Each end of a robot's drive rod swings in an iron fork. Design the pivot that carries it; 800 a year are needed, two per robot.

Datum: the fork's middle plane, distances along the pivot.
- Ears: 31 to 54 mm on either side. Outside each is a recess, 58 mm across and 13 deep, and nothing may stand out of it.
- Bores: 45 mm in the right ear, 35 mm in the left.
- Rod bearing: inner ring with 35 mm bore, from 22 mm left to 13 mm right. A loose sleeve fills the gap to the left ear.
- The inner ring must be clamped, but the ears must not be drawn together.
- Nut available: self-locking M35 x 1.5, 50 mm across, 11 wide.
- Load: up to 44 kN across the pivot, reversing.
- Fitted and removed from the right.

Bending decides the material. With 44 kN on the bearing between ears 85 mm apart from middle to middle, the pin sees 44 x 38 x 47 / 85 = 920 N m. On a 35 mm diameter that is 220 MPa, reversing, so it is turned from 42CrMo4.

The pin is stepped. Its 35 mm part passes through bearing, sleeve and left ear. At 13 mm right of the middle it grows to 45 mm, and that shoulder bears on the inner ring. The nut on the left then clamps ear, sleeve, ring and shoulder together. In the right ear the pin only slides, and its head stops 1 mm short of the seat, so the fork is not squeezed.

The head is 56 mm across and 11 high and stays inside its recess. A 17 mm hexagon socket in it holds the pin while the nut is tightened. The thread's relief groove lies in the left ear, outside the span that bends most.

The shoulder's corner does not, so it has a 1 mm radius. There the pin sees 44 x 38 / 85 x 29.5 = 580 N m, or 138 MPa on 35 mm. A sharp corner would raise that about 2.5 times, to 345 MPa, where machined 42CrMo4 of this size endures some 300 MPa reversing, so the pin could crack there. The radius brings the factor to about 2 and the stress to 275 MPa. The inner ring's bore must clear it, so whoever chooses the bearing is asked for one whose corner there is at least 1 mm, as is usual at this size.

The model, in CadQuery:

```python
"""Rod pin."""

import math
import cadquery as cq

LEAD_IN = 0.5
DRILL_POINT = 140
PLAY = 0.04
LINK_BEARING = (35, 65, 35)
SMALL_NUT = (35, 50, 11)
LAND_D = 45  # what bears on a link bearing's inner ring
EYE_W = 50
EYE_LIP = 3
FORK_HALF = 67
FORK_SINK = (58, 13)
ROD_PIN_HEAD, RELIEF = (56, 11), (2.4, 3)  # a relief: under the thread's diameter, width
ROD_PIN_FILLET = 1  # in the shoulder's corner; the bearing's inner ring must clear it
HEX_KEY, HEX_DEPTH, HEX_PILOT = 17, 18, (17.5, 23)  # the socket by which a shaft or pin is tightened

FORK_SEAT_Z, EYE_BEARING_Z = FORK_HALF - FORK_SINK[1], EYE_LIP - EYE_W / 2
start = 1 - FORK_HALF
relief_z = -FORK_SEAT_Z
journal_z = relief_z + RELIEF[1]
shoulder_z = EYE_BEARING_Z + LINK_BEARING[2]
head_z = FORK_SEAT_Z + 1
top_z = head_z + ROD_PIN_HEAD[1]

thread_r = SMALL_NUT[0] / 2
relief_r = (SMALL_NUT[0] - RELIEF[0]) / 2
journal_r = (LINK_BEARING[0] - PLAY / 2) / 2
land_r = (LAND_D - PLAY) / 2
head_r = ROD_PIN_HEAD[0] / 2

# The turned body, each standing corner chamfered
body = (
    cq.Workplane("XZ")
    .moveTo(0, start)
    .lineTo(thread_r - LEAD_IN, start)
    .lineTo(thread_r, start + LEAD_IN)
    .lineTo(thread_r, relief_z - LEAD_IN)
    .lineTo(thread_r - LEAD_IN, relief_z)
    .lineTo(relief_r, relief_z)
    .lineTo(relief_r, journal_z)
    .lineTo(journal_r - LEAD_IN, journal_z)
    .lineTo(journal_r, journal_z + LEAD_IN)
    .lineTo(journal_r, shoulder_z - ROD_PIN_FILLET)
    .tangentArcPoint((ROD_PIN_FILLET, ROD_PIN_FILLET), relative=True)
    .lineTo(land_r - LEAD_IN, shoulder_z)
    .lineTo(land_r, shoulder_z + LEAD_IN)
    .lineTo(land_r, head_z)
    .lineTo(head_r - LEAD_IN, head_z)
    .lineTo(head_r, head_z + LEAD_IN)
    .lineTo(head_r, top_z - LEAD_IN)
    .lineTo(head_r - LEAD_IN, top_z)
    .lineTo(0, top_z)
    .close()
    .revolve(360, (0, 0), (0, 1))
)

# The hexagon socket and its drilled pilot
pilot_r, pilot_depth = HEX_PILOT[0] / 2, HEX_PILOT[1]
drill_tip = pilot_r / math.tan(math.radians(DRILL_POINT / 2))
pilot = (
    cq.Workplane("XZ", origin=(0, 0, top_z))
    .polyline([(0, 0), (pilot_r, 0), (pilot_r, -pilot_depth), (0, -pilot_depth - drill_tip)])
    .close()
    .revolve(360, (0, 0), (0, 1))
)
hex_r = HEX_KEY / 2 / math.cos(math.radians(30))
hex_corners = [
    (hex_r * math.cos(math.radians(a)), hex_r * math.sin(math.radians(a))) for a in range(0, 360, 60)
]
socket = (
    cq.Workplane("XY", origin=(0, 0, top_z))
    .polyline(hex_corners)
    .close()
    .extrude(-HEX_DEPTH)
)

result = body.cut(pilot).cut(socket)
```
